A toy robot's whole face glows in changing colours through this window. The helmet's opening is 81.8 mm wide and 53.8 mm high, with corners of about 9 mm radius, and narrows toward the front by 1 degree a side. Round its inside runs a flat land, the datum for depth. A diffuser film and a light box close the space 1.2 mm behind the land. Screw posts begin about 2 mm beyond the opening at top and bottom, a shelf begins 1.4 mm beyond each of its upper corners, and two ribs begin about 1.6 mm beyond each of its sides.

The outside should continue the helmet's curve, which bulges 11 mm in front of the land, and lie just below it. Two black adhesive eyes, 7.8 × 16.6 × 0.5 mm, sit 23.2 mm either side of the middle and 25.7 mm above the opening's lower edge.

Lamps must not show as dots. Children will push the face with 30 N and drop the toy, and nothing may come out forward. 100,000 are needed a year.

Knocks and drops rule out a brittle clear plastic, so the lens is polycarbonate, moulded in a translucent grade that helps the film to spread the light.

It is a shallow dish. The front is 1.6 mm thick and follows the helmet's curve 0.15 mm below it. The sides taper with the opening and leave about 0.12 mm all round.

A flange 1.2 mm wide and 1.2 mm thick fills the space between land and film. It is wider than the opening, so the lens goes in from behind and can't be pulled out. A push on the face passes through the flange into the light box. The flange also hides the gate.

The eyes are flat and the lens is curved. Each eye therefore gets a flat seat, turned 6 degrees to lie parallel to the surface and about 0.1 mm larger all round. The adhesive then bears over its whole area, and the seat places the eye. If the seat's walls stood square to its turned floor, the wall nearer the middle would overhang by 0.04 mm (0.4 × tan 6°) and catch in the mould. The walls therefore run straight forward, with 1 degree of draft that opens the seat toward the front.

CAD program (FreeCAD, mm):

```python
"""Face lens. The origin is the helmet's middle, 35.6 behind the land and 24.4 above the opening's lower edge; the face looks toward -y, and z is up."""

import FreeCAD as App
import Part
from FreeCAD import Vector
import math


def oval(angle, n):
    """A point of the unit oval of fullness n: 2 is a circle, 6 nearly a square."""
    c, s = math.cos(angle), math.sin(angle)
    r = (abs(c) ** n + abs(s) ** n) ** (-1 / n)
    return r * c, r * s


def moved_in(rings, inset):
    """Sections moved inward by inset, square to the surface. The first keeps its plane, the last one sinks."""
    way = Vector(0, -1, 0)

    def heading(before, here, after):
        total = Vector()
        for a, b in ((before, here), (here, after)):
            step = b - a
            if step.Length > 0:
                total += step * (1 / step.Length ** 2)
        return total

    out, last = [], len(rings) - 1
    for i, ring in enumerate(rings):
        count, row = len(ring), []
        middle = sum(ring, Vector()) * (1 / count)
        for j, p in enumerate(ring):
            around = heading(ring[j - 1], p, ring[(j + 1) % count])
            forward = heading(rings[max(i - 1, 0)][j], p, rings[min(i + 1, last)][j])
            normal = around.cross(forward).normalize()
            if normal.dot(p - middle) < 0:
                normal = normal * -1
            if i in (0, last):
                across = normal - way * normal.dot(way)
                normal = across + way if i else across * (1 / across.dot(across))
            row.append(p - normal * inset)
        out.append(row)
    return out


def spline(points, parameters, periodic=False):
    curve = Part.BSplineCurve()
    curve.interpolate(Points=points, PeriodicFlag=periodic, Parameters=parameters)
    return curve


def lofted(rings, between=1):
    """A smooth body through rings of points; between: steps from each ring to the next."""
    if between > 1:
        run = [0.0]
        for a, b in zip(rings, rings[1:]):
            run.append(run[-1] + math.sqrt(sum((q - p).Length for p, q in zip(a, b))))
        lines = [spline(list(line), run) for line in zip(*rings)]
        stations = [a + (b - a) * k / between for a, b in zip(run, run[1:]) for k in range(between)] + run[-1:]
        rings = [[line.value(t) for line in lines] for t in stations]
    wires = []
    for ring in rings:
        curve = spline(ring, [float(k) for k in range(len(ring) + 1)], True)
        wires.append(Part.Wire([curve.toShape()]))
    return Part.makeLoft(wires, True, False, False, 8)


def dome(rows, inset, count=40):
    """A half body from the seam y = 0 toward -y. Rows: depth, half width, below, above, fullness below, fullness above."""
    rings = []
    for depth, half, below, above, n_below, n_above in rows:
        ring = []
        for k in range(count):
            angle = 2 * math.pi * k / count - math.pi / 2
            upper = math.sin(angle) > 0
            u, v = oval(angle, n_above if upper else n_below)
            ring.append(Vector(half * u, -depth, (above if upper else below) * v))
        rings.append(ring)
    return lofted(moved_in(rings, inset), 2)


def shape(corners, y, grow=0.0):
    """An outline at y through clockwise (x, z, radius) corners, grown all round."""
    points = [Vector(c[0], y, c[1]) for c in corners]
    count = len(points)
    edges, marks = [], []
    for k, corner in enumerate(corners):
        into = (points[k] - points[k - 1]).normalize()
        out = (points[(k + 1) % count] - points[k]).normalize()
        mitre = (into + out).cross(Vector(0, 1, 0)) * (1 / (1 + into.dot(out)))
        tip = points[k] + mitre * grow
        radius = corner[2] + grow
        reach = radius * math.sqrt(mitre.dot(mitre) - 1)
        middle = tip - mitre * (radius * (mitre.Length - 1) / mitre.Length)
        marks.append((tip - into * reach, middle, tip + out * reach))
    for k, (a, b, c) in enumerate(marks):
        edges.append(Part.LineSegment(marks[k - 1][2], a).toShape())
        edges.append(Part.Arc(a, b, c).toShape())
    return Part.Wire(edges)


def prism(corners, start, end, draft, grow=0.0):
    """An outline drawn out along y; with draft it narrows toward end."""
    narrowed = abs(end - start) * math.tan(math.radians(draft))
    return Part.makeLoft([shape(corners, start, grow), shape(corners, end, grow - narrowed)], True, True)


def pad(width, height, radius, at):
    """The corners of a rectangle with round corners."""
    x, z = at
    return [(x + i * width / 2, z + j * height / 2, radius) for i, j in ((-1, 1), (1, 1), (1, -1), (-1, -1))]


def both_sides(corners):
    """The corners of a symmetric outline from those of its right half."""
    return [*corners, *[(-c[0], *c[1:]) for c in reversed(corners) if c[0]]]


HEAD_SEAM = (0, 49.6, 37.0, 52.3, 4.1, 2.68)
HEAD_FRONT = (HEAD_SEAM, (8, 49.45, 36.85, 51.85, 4.09, 2.68), (16, 49.25, 36.65, 50.7, 4.1, 2.74), (23, 48.95, 36.35, 48.85, 4.17, 2.89), (29, 48.45, 35.75, 46.3, 4.33, 3.14),
              (34, 47.55, 34.6, 43.2, 4.55, 3.5), (38, 45.8, 32.8, 39.7, 4.7, 3.9), (41, 42.0, 30.4, 35.9, 4.7, 4.1), (43.4, 35.6, 27.2, 31.3, 4.5, 4.1),
              (45.1, 26.8, 22.6, 25.3, 4.1, 3.8), (46.1, 16.8, 15.9, 17.3, 3.4, 3.2), (46.52, 8.4, 8.4, 9.1, 2.7, 2.7), (46.64, 2.5, 2.5, 2.7, 2.3, 2.3))


def head_skin(inset):
    return dome(HEAD_FRONT, inset)


WINDOW = both_sides([(0, 30.3, 250), (40.9, 26.4, 9.3), (40.3, -24.4, 8.5)])
LENS_WALL, LENS_BACK, LENS_FLANGE, FLANGE_T = 1.6, -35.6, 1.2, 1.2
FILM_Y = LENS_BACK + FLANGE_T
EYE_X = 23.2
EYE_Z = 1.3
EYE_W = 7.8
EYE_H = 16.6
EYE_R = 3.2
EYE_Y, EYE_TURN = -44.95, 6  # the eye's seat is parallel to the lens's surface there

lens = head_skin(0.15).common(prism(WINDOW, LENS_BACK, -50, 1))
flange = Part.Face(shape(WINDOW, LENS_BACK, LENS_FLANGE)).extrude(Vector(0, FLANGE_T, 0))
lens = lens.fuse(flange).removeSplitter()
lens = lens.cut(head_skin(0.15 + LENS_WALL).common(prism(WINDOW, FILM_Y, -50, 1, -1.3)))
for s in (1, -1):  # flat seats of the eyes: the floor is turned, the walls run straight forward with draft
    walls = prism(pad(EYE_W + 0.25, EYE_H + 0.25, EYE_R + 0.125, (s * EYE_X, EYE_Z)), EYE_Y - 1.5, EYE_Y + 1, 1)
    seat = Part.makeBox(EYE_W + 2, 3, EYE_H + 2, Vector(-(EYE_W + 2) / 2, -3, -(EYE_H + 2) / 2))
    seat.Placement = App.Placement(Vector(s * EYE_X, EYE_Y, EYE_Z), App.Rotation(Vector(0, 0, 1), s * EYE_TURN))
    lens = lens.cut(walls.common(seat))

result = lens
Part.show(result)
```
